This piece swings a toy's arm by ±15° from a link whose end moves ±3 mm. All positions are distances from the toy's middle plane along the shoulder axis. It turns on a 3.0 mm steel axle that ends at 29.2 mm, against a gearbox face at 19.6 mm. The link's eye, 4.6 mm in bore, lies from 24.2 to 25.8 mm. A toothed ring with a 5.8 mm bore lies from 32.4 to 34.6 mm and slides 0.55 mm inward when the arm is clicked to another pose. It has two opposite slots, 3.4 mm wide and open outward from a radius of 4.6 mm, and must be turned with up to 46 mN m. A 3.5 N spring, 8.1 mm outside and 6.7 mm inside, pushes the ring from 24 mm. The arm's hub has a 4.6 mm bore and is kept on by a screw at 37 mm. Make 400,000 a year.

The stroke fixes the lever: 3/sin 15° = 11.6 mm. Everything else stands on a 2 mm plate from 22 to 24 mm, so one moulding replaces lever, spring seat and two pins. Acetal slides on the axle and in the link without bushes.

A 5.6 mm post carries the ring and narrows to a 4.4 mm spigot for the hub. Its blind bore covers 9.6 mm of axle, which keeps the arm from wobbling, and a foot reaches down to the gearbox face.

Two prongs turn the ring. They stand outside the spring, centred at a radius of 5.9 mm, because a larger radius means less force and so less friction when the ring must slide. At 46 N mm each takes 3.9 N. Acting 9.4 mm above the plate on a 2 × 3.2 mm section, that gives about 11 MPa.

The link's pin is 4.4 mm across and ends at 26 mm, with a hole for its retaining screw.

The model, in FreeCAD:

```python
"""Rocker. The lever lies along x. Two prongs turn the detent, and the hub is screwed on the end of the post."""

import math
import FreeCAD as App
import Part
from FreeCAD import Vector


def sin(degrees):
    return math.sin(math.radians(degrees))


def tan(degrees):
    return math.tan(math.radians(degrees))


DRAFT = 0.6
SCREW_PILOT = 1.7
BOSS_D = 4.4
CASE_BOSS_END = 19.6
CRANK_THROW = 3
CRANK_PIN_D = 4.4
PIN_END = 26
ARM_SWING = 15
LINK_EYE_D = 7.8
LEVER = CRANK_THROW / sin(ARM_SWING)
SHOULDER_AXLE_D = 3
SHOULDER_AXLE_HALF = 29.2
LEVER_X, POST_D, POST_END, SPIGOT_END = (22, 24), 5.6, 34.5, 37
PRONG, PRONG_END = (4.9, 6.9, 1.6), 34.3                               # inner and outer radius, half width


def turned(profile, at=(0, 0)):
    """A profile of (radius, height), revolved about the upright line through at."""
    points = [Vector(r, 0, z) for r, z in profile]
    face = Part.Face(Part.makePolygon(points + points[:1]))
    return face.revolve(Vector(0, 0, 0), Vector(0, 0, 1), 360).translated(Vector(at[0], at[1], 0))


def post(at, start, end, d, draft=0.0):
    """A round post, d across at start, narrowing by the draft angle."""
    return turned([(0, start), (d / 2, start), (d / 2 - abs(end - start) * tan(draft), end), (0, end)], at)


def oblong(u0, u1, v0, v1, radius, z, grow=0.0):
    """A rectangle with round corners at height z, moved outward by grow."""
    u0, u1, v0, v1, radius = u0 - grow, u1 + grow, v0 - grow, v1 + grow, radius + grow
    corners = [(u1 - radius, v0 + radius, -90), (u1 - radius, v1 - radius, 0),
               (u0 + radius, v1 - radius, 90), (u0 + radius, v0 + radius, 180)]
    arcs = []
    for u, v, angle in corners:
        arcs.append([Vector(u + radius * sin(a + 90), v + radius * sin(a), z) for a in (angle, angle + 45, angle + 90)])
    edges = []
    for this, following in zip(arcs, arcs[1:] + arcs[:1]):
        edges.append(Part.Arc(*this).toShape())
        edges.append(Part.LineSegment(this[-1], following[0]).toShape())
    return Part.Wire(edges)


def pilot(at, top, depth):
    """The drafted hole for a thread-forming screw, with its lead-in."""
    mouth, end = SCREW_PILOT / 2 + 0.04, top - depth
    return turned([(0, top + 1), (mouth + 0.3, top + 1), (mouth + 0.3, top), (mouth, top - 0.3), (mouth - depth * tan(DRAFT), end), (0, end)], at)


def crank_pin(at, root, end=PIN_END):
    radius = CRANK_PIN_D / 2
    return turned([(0, root), (radius, root), (radius - 0.05, end - 0.3), (radius - 0.35, end), (0, end)], at)


inner, outer, half = PRONG

# lever plate: a disc with a round-ended arm
disc, eye, z = outer + 0.5, (LINK_EYE_D - 0.8) / 2, LEVER_X[0]
neck = math.sqrt(disc ** 2 - eye ** 2)
plate = Part.Face(Part.Wire([
    Part.Arc(Vector(neck, eye, z), Vector(-disc, 0, z), Vector(neck, -eye, z)).toShape(),
    Part.LineSegment(Vector(neck, -eye, z), Vector(LEVER, -eye, z)).toShape(),
    Part.Arc(Vector(LEVER, -eye, z), Vector(LEVER + eye, 0, z), Vector(LEVER, eye, z)).toShape(),
    Part.LineSegment(Vector(LEVER, eye, z), Vector(neck, eye, z)).toShape(),
])).extrude(Vector(0, 0, LEVER_X[1] - LEVER_X[0]))

prong = Part.makeLoft([
    oblong(inner, outer, -half, half, 0.5, LEVER_X[1], (PRONG_END - LEVER_X[1]) * tan(DRAFT)),
    oblong(inner, outer, -half, half, 0.5, PRONG_END),
], True, True)

rocker = plate.fuse([
    post((0, 0), LEVER_X[0], CASE_BOSS_END, 6.4, 1),
    post((LEVER, 0), LEVER_X[0], LEVER_X[0] - 1.4, BOSS_D, 1),
    post((0, 0), POST_END, LEVER_X[1], POST_D, -DRAFT),
    crank_pin((0, 0), POST_END, SPIGOT_END),
    crank_pin((LEVER, 0), LEVER_X[1] - 0.5),
    prong,
    prong.rotated(Vector(0, 0, 0), Vector(0, 0, 1), 180),
]).removeSplitter()

seat, floor = (SHOULDER_AXLE_D + 0.15) / 2, SHOULDER_AXLE_HALF + 0.3
rocker = rocker.cut([
    turned([(0, CASE_BOSS_END), (seat + 0.4, CASE_BOSS_END), (seat + 0.08, CASE_BOSS_END + 0.3), (seat - 0.02, floor), (0, floor)]),
    pilot((LEVER, 0), PIN_END, 8),
    pilot((0, 0), SPIGOT_END, 6),
])

result = rocker
Part.show(result)
```
